- A pipette's counter shows units and tens of the volume on two of these rings, stacked 6.5 mm apart. 100,000 rings a year.
- Each carries ten printed digits, read through a window from the side.
- Heights are from the ring's foot. It turns freely on a fixed steel tube, 10 mm across.
- Pinions beside it turn on an axis 9.8 mm from the ring's: eight teeth, module 0.7, 25° pressure angle, glass-filled PBT.
- The upper pinion's teeth start at 5.4 mm. Its quarter turn must move the ring by one digit.
- The lower pinion (units ring only) must get a quarter turn once per turn of the ring, and be locked otherwise. Its teeth end alternately at 1.1 and 2.3 mm. Above them its hub is 3.8 mm across.
- Room: 16.3 mm across.
- Loads are only those of turning the counter by hand. It stays dry inside the housing.

A quarter turn of an eight-tooth pinion is two teeth. One digit is a tenth of a turn, so the ring needs 20 teeth. They stand at the top, from 5.2 to 6.4 mm, where the upper pinion reaches them.

At the foot, two teeth drive the lower pinion. A locking disc 15 mm across starts at 1.3 mm, above the pinion's short teeth, so two long teeth lie on it and the pinion cannot turn. The disc is open only between the two carry teeth.

The drum for the digits lies between, 2.8 mm high and 15.3 mm across. That gives each digit 4.8 mm of circumference and leaves 0.2 mm to the pinion's hub.

The ring is injection moulded in acetal, which slides well on steel and differs from the PBT in mesh. The bore narrows to 10.1 mm and has a lead-in for the tube. One shape serves both places; on the tens ring the two carry teeth stay idle.

The part in CadQuery (millimetres):

```python
"""Number ring."""

import math
import cadquery as cq

PLAY = 0.1
DRAFT = 0.01
RING_PITCH = 6.5
DRUM_R = 7.65
COUNTER_MODULE = 0.7
RING_TEETH = 20
LOCK_R = 7.5
ROOT_R = 6.1
TOOTH_R = 7.57
AXIS_R = 5
LOCK_Z = 1.3
DRUM_Z = 2.4
PRESSURE_ANGLE, BACKLASH = 25, 0.07


def turn(*points):
    """Revolves an outline of (radius, height) about an upright axis."""
    return cq.Workplane("XZ").polyline(points).close().revolve(360, (0, 0, 0), (0, 1, 0))


def polar(r, angle):
    return r * math.cos(math.radians(angle)), r * math.sin(math.radians(angle))


def sector(r0, r1, a0, a1, z0, z1):
    middle = (a0 + a1) / 2
    return (
        cq.Workplane("XY", origin=(0, 0, z0))
        .moveTo(*polar(r0, a0))
        .lineTo(*polar(r1, a0))
        .threePointArc(polar(r1, middle), polar(r1, a1))
        .lineTo(*polar(r0, a1))
        .threePointArc(polar(r0, middle), polar(r0, a0))
        .close()
        .extrude(z1 - z0)
    )


def teeth(module, count, root, tip, places, z0, z1):
    """Involute teeth at the given places, counted in pitches from the x axis."""
    pitch = module * count / 2
    base = pitch * math.cos(math.radians(PRESSURE_ANGLE))
    roll = lambda r: math.sqrt(max(r / base, 1) ** 2 - 1) - math.acos(min(base / r, 1))
    half = lambda r: math.degrees((math.pi * module / 2 - BACKLASH) / 2 / pitch + roll(pitch) - roll(r))
    foot = max(base, root)
    middle = (foot + tip) / 2
    plan = cq.Workplane("XY", origin=(0, 0, z0))
    for k in places:
        angle = k * 360 / count
        plan = (
            plan.moveTo(*polar(root - 0.2, angle - half(foot)))
            .lineTo(*polar(foot, angle - half(foot)))
            .threePointArc(polar(middle, angle - half(middle)), polar(tip, angle - half(tip)))
            .lineTo(*polar(tip, angle + half(tip)))
            .threePointArc(polar(middle, angle + half(middle)), polar(foot, angle + half(foot)))
            .lineTo(*polar(root - 0.2, angle + half(foot)))
            .close()
        )
    return plan.extrude(z1 - z0)


def counter_ring(drum_top):
    """Two carry teeth, locking disc and drum, without its printed digits; the carry has just been made."""
    digit = 360 / 10
    return (
        turn((0, 0), (ROOT_R, 0), (ROOT_R, DRUM_Z), (DRUM_R + DRAFT * (drum_top - DRUM_Z), DRUM_Z), (DRUM_R, drum_top), (0, drum_top))
        .union(teeth(COUNTER_MODULE, RING_TEETH, ROOT_R, TOOTH_R, (0.5, 1.5), PLAY, DRUM_Z))
        .union(sector(ROOT_R - 0.2, LOCK_R, 3 * digit / 4, 360 + digit / 4, LOCK_Z, DRUM_Z))
    )


def journal(top):
    """A ring's bore on the counter tube, with a lead-in."""
    return turn((0, 0), (AXIS_R + 0.35, 0), (AXIS_R + 0.05 + DRAFT * top, 0.3), (AXIS_R + 0.05, top), (0, top))


result = (
    counter_ring(5.2)
    .union(cq.Workplane("XY", origin=(0, 0, 5.2)).circle(ROOT_R).extrude(RING_PITCH - 5.2))
    .union(teeth(COUNTER_MODULE, RING_TEETH, ROOT_R, TOOTH_R, [k + 0.5 for k in range(RING_TEETH)], 5.2, RING_PITCH - PLAY))
    .cut(journal(RING_PITCH))
)
```
